Underneath a robot's cast foot is a round opening, 510 mm across, into the room where the cables run. Close it against dust and splashed water from the floor. The sealing face lies 14 mm above the floor, in a recess 594 mm across, and has twelve M6 threads evenly spaced on a 556 mm circle, the first at 15°. A rubber gasket, 1.6 mm thick when squeezed, goes between. Nothing may touch the floor, screw heads included. The closure carries no load. It is fitted before the robot is bolted down and cannot be reached afterwards. One per robot, 200 a year.

Height is the only tight limit. The gasket takes 1.6 mm and an M6 socket head 6 mm, which leaves 6.4 mm of the 14. A flat sheet of 3 mm fits and keeps 3.4 mm of air under the heads.

I cut it by laser from S235 as a plain disc of 590 mm, 2 mm clear of the recess all round, and paint it. A pressed or ribbed lid would need a tool and gain nothing, because the sheet carries no load. The screws are about 144 mm apart, close enough for 3 mm steel only if the gasket is soft. It is 35 mm wide and is squeezed from 2 mm to 1.6. Solid rubber takes about 1 MPa for that, or 35 N/mm, which would bow the sheet by more than 1 mm between screws and leave the gasket loose there. So it must be closed-cell sponge rubber: at about 0.05 MPa it bows the sheet by only 0.1 mm and stays pressed all round. It hardly loads the screws, so they are set with thread locker. Their holes are 6.6 mm.

The model, in build123d:

```python
"""Floor cover."""

import math
from build123d import *

CLEAR = {3: 3.4, 4: 4.5, 5: 5.5, 6: 6.6, 8: 9, 10: 11, 12: 13.5, 16: 17.5}  # ISO 273 medium


def spaced(count, first=0, without=()):
    """Angles at even steps round a circle."""
    return tuple(first + 360 * k / count for k in range(count) if k not in without)


LID_T = 3
FLOOR_D = 590
FLOOR_PCD = 556
FLOOR_SCREWS = spaced(12, 15)
HOME = Location()


def polar(r, angle):
    return r * math.cos(math.radians(angle)), r * math.sin(math.radians(angle))


def circle(at, pcd, angles):
    """Places on a pitch circle."""
    return [at * Location((*polar(pcd / 2, a), 0)) for a in angles]


thickness = LID_T
hole = 0

with BuildPart() as disc:
    with BuildSketch():
        Circle(FLOOR_D / 2)
        if hole:
            Circle(hole / 2, mode=Mode.SUBTRACT)
        with Locations(*circle(HOME, FLOOR_PCD, FLOOR_SCREWS)):
            Circle(CLEAR[6] / 2, mode=Mode.SUBTRACT)
    extrude(amount=thickness)

result = disc.part
```
